Seventy-four of these form the 37 mm core that carries ten magnets on a servo motor's shaft, 2.96 million a year. The shaft's ground seat is 22.027 to 22.040 mm, and the core must stay tight on it through 7.1 N m in both directions; the magnets have flat backs 10.2 mm wide, lie 17.1 mm from the axis at 36 degree steps and reach out to 20.6 mm. The rotor turns at up to 6000 rpm and its inertia should be low.

Magnets need flat, evenly spaced seats and iron behind them, and the core is pressed on the shaft as one stack. A progressive die gives all of that in M400-50A sheet of 0.5 mm.

Ten flats lie 17.1 mm from the axis. Between them stand ribs 0.6 mm high, which leave each magnet a seat 10.3 mm wide: they set its place while the adhesive cures and back it up sideways. Low ribs are enough, as 7.1 N m puts only about 42 N on each magnet.

The bore is 22 mm, held to -0.04/+0.02. Against the ground seat that is 0.007 to 0.08 mm tight, so even the loosest sheet grips. Five half-sheared buttons, 2 mm wide and 0.25 high on a 14.5 mm radius, lock the sheets together. They sit in the 6.1 mm of iron between bore and flats. With buttons on every sheet, the die would also lock each core to the next. One sheet in 74 therefore has the five places pierced right through, 2 mm wide: it ends its core, takes the buttons of the sheet behind it and has none of its own. Switched punches in the die pierce it. The model draws the other 73, and this one when `ENDS_CORE` is set to True.

The model, in CadQuery:

```python
"""Rotor lamination."""

from math import cos, radians, sin
import cadquery as cq

CORE_BORE = 22
SHEET_T = 0.5
LOCK_D = 2
LOCK_H = 0.25
POLES = 10
CORE_FLAT = 17.1
MAGNET_W = 10.2
CORE_RIB, ROTOR_LOCKS, ROTOR_LOCK_R = 0.6, 5, 14.5
ENDS_CORE = False  # True for the one sheet in 74 that parts the cores: holes in place of buttons


def polar(r, angle):
    return r * cos(radians(angle)), r * sin(radians(angle))


def around(d, count, start):
    return [polar(d / 2, start + k * 360 / count) for k in range(count)]


def turned(points, angle):
    """The points (x, y) turned about the origin."""
    c, s = cos(radians(angle)), sin(radians(angle))
    return [(x * c - y * s, x * s + y * c) for x, y in points]


def interlock(body, places):
    """Half-sheared buttons: each stands in the pit of the next lamination."""
    buttons = cq.Workplane("XY").pushPoints(places).circle(LOCK_D / 2).extrude(LOCK_H)
    return body.union(buttons.translate((0, 0, SHEET_T))).cut(buttons)


def core_corners():
    """Ten flats for the magnets, with a low rib between each two."""
    edge = MAGNET_W / 2 + 0.05
    pole = [(CORE_FLAT + CORE_RIB, -edge), (CORE_FLAT, -edge), (CORE_FLAT, edge), (CORE_FLAT + CORE_RIB, edge)]
    return [p for k in range(POLES) for p in turned(pole, k * 360 / POLES)]


ROTOR_LOCK_PLACES = around(2 * ROTOR_LOCK_R, ROTOR_LOCKS, 0)

lamination = (
    cq.Workplane("XY")
    .polyline(core_corners())
    .close()
    .moveTo(0, 0)
    .circle(CORE_BORE / 2)
    .extrude(SHEET_T)
)
if ENDS_CORE:
    lamination = lamination.cut(
        cq.Workplane("XY").pushPoints(ROTOR_LOCK_PLACES).circle(LOCK_D / 2).extrude(SHEET_T)
    )
else:
    lamination = interlock(lamination, ROTOR_LOCK_PLACES)

result = lamination
```
